- One of two equal side walls of a satellite telescope's box, 500 apart inside. Two a year.
- Datum: centre of the folding mirror, x forward, y up.
- The beam runs from a mirror at x = -1,400 to the datum, then back and up at 29° to a mirror 1,218 away. Floor, roof and top plates, 8 thick, lie with outer faces 290 from these axes.
- Starlight, 290 across, crosses the wall at 29° on its way to the mirror at -1,400.
- Three 10 mm bulkheads: at x = -1,517; 1,301 along the raised beam; and 77 beyond the datum, tilted 14.5°. Each has two tongues 60 long, 160 either side of the axis.
- Floor and top plate have four such tongues each.
- Sling points at (-1,400, 240) and (-130, 0). A detector platform hangs on three M5 screws at the front edge.
- The workshop has no carbon composite.

This wall sets where every mirror bulkhead stands, so I rout its whole outline and all its slots in one clamping. The two sides then match without a jig. The material is 8 mm phenolic laminate: dark, and about half as heavy as aluminium. A laser would char it at this thickness, and glue holds badly on char. The router's 4 mm cutter leaves 2 mm radii in the inner corners of slots and notches, which are filed square so that the tongues seat. The laminate expands about 20 ppm/K, so the telescope will need refocusing as it warms. That is the cost of having no carbon composite.

The outline follows both arms of the folded beam in one piece, because a joint at the bend could let the angle between them change.

Six slots take the bulkheads' tongues with 0.1 mm of play for glue, and notches along the edges take those of floor and top plate. The starlight opening is an ellipse. A 290 mm beam crossing at 29° is 598 long on the wall, and with 10 mm added to the beam's radius the opening becomes 639 × 310. Five 12.1 mm holes take bonded inserts for the sling and the platform.

CAD program (CadQuery, mm):

```python
"""Telescope side."""

import math
import cadquery as cq


def sin(degrees):
    return math.sin(math.radians(degrees))


def cos(degrees):
    return math.cos(math.radians(degrees))


def tan(degrees):
    return math.tan(math.radians(degrees))


def both(*values):
    return [sign * v for v in values for sign in (-1, 1)]


def turn(point, degrees):
    return point[0] * cos(degrees) - point[1] * sin(degrees), point[0] * sin(degrees) + point[1] * cos(degrees)


BOND = 0.1
INSERT_D = 12
FOCAL = 1400
BASIC_ANGLE = 58
FOLD = 29
PUPIL = 290
MIRRORS = {"combiner": (325.6, 100), "flat": (356, 60), "sphere": (393, 66)}  # blanks: across, thick
PAD_AT = 30
FLEX_L = 54
SHIM_T = 2
BULKHEAD_T = 10
RECESS = 30
BOX_HALF = 250
BOX_H = 290
BOX_T = 8
TENON, BULKHEAD_TENONS, FLOOR_TENONS, TOP_TENONS = 60, both(160), (-1400, -950, -500, -80), (-1230, -780, -330, 70)  # they locate the plates in the sides
HOIST_POINTS = [(-1400, 240), (-130, 0)]
BENCH_AT = 170
BENCH_T = 8
GRID_Z = 12
SPHERE_AT = FOCAL - BENCH_AT - GRID_Z
CLEAT_Y = 15
CLEAT_SCREWS = (-140, -10, 120)


def frame_depth(kind):
    """From a mirror's face back to the front of its frame."""
    return MIRRORS[kind][1] - PAD_AT + FLEX_L


BOX_TAIL = -FOCAL - frame_depth("combiner") - RECESS
BOX_CROWN = SPHERE_AT + frame_depth("sphere") + RECESS  # along the folded beam
BOX_NOSE = BENCH_AT - BENCH_T
CROTCH = BOX_H / tan(FOLD / 2)
FLOOR_END = (BOX_NOSE - BOX_H * sin(FOLD)) / cos(FOLD)


def folded(s, up):
    """A point s along the folded beam toward the spherical mirror, and up from it."""
    return turn((-s, up), -FOLD)


SIDE_INSERTS = HOIST_POINTS + [folded(CLEAT_Y - BOX_NOSE, x) for x in CLEAT_SCREWS]


def place(point, angle=0):
    return cq.Location((point[0], point[1], 0), (0, 0, 1), angle)


def make_telescope_side():
    middle = {kind: frame_depth(kind) - SHIM_T - BULKHEAD_T / 2 for kind in MIRRORS}
    slots = [
        place(turn((x, y), angle), angle)
        for x, angle in ((-FOCAL - middle["combiner"], 0), (-SPHERE_AT - middle["sphere"], -FOLD), (middle["flat"], -FOLD / 2))
        for y in BULKHEAD_TENONS
    ]
    notches = [place((x, -BOX_H)) for x in FLOOR_TENONS] + [place(folded(-x, BOX_H), -FOLD) for x in TOP_TENONS]
    return (
        cq.Workplane("XY")
        .polyline([
            (BOX_TAIL, -BOX_H),
            (FLOOR_END, -BOX_H),
            folded(-BOX_NOSE, BOX_H),
            folded(BOX_CROWN, BOX_H),
            folded(BOX_CROWN, -BOX_H),
            (-CROTCH, BOX_H),
            (BOX_TAIL, BOX_H),
        ])
        .close()
        .extrude(BOX_T)
        .pushPoints([((BOX_HALF + BOX_T / 2) / tan(BASIC_ANGLE / 2) - FOCAL, 0)])
        .ellipse((PUPIL / 2 + 10) / sin(BASIC_ANGLE / 2), PUPIL / 2 + 10)
        .cutBlind(BOX_T)
        .pushPoints(slots)
        .rect(BULKHEAD_T + BOND, TENON + BOND)
        .cutBlind(BOX_T)
        .pushPoints(notches)
        .rect(TENON + BOND, 2 * BOX_T)
        .cutBlind(BOX_T)
        .pushPoints(SIDE_INSERTS)
        .circle((INSERT_D + BOND) / 2)
        .cutBlind(BOX_T)
    )


result = make_telescope_side()
```
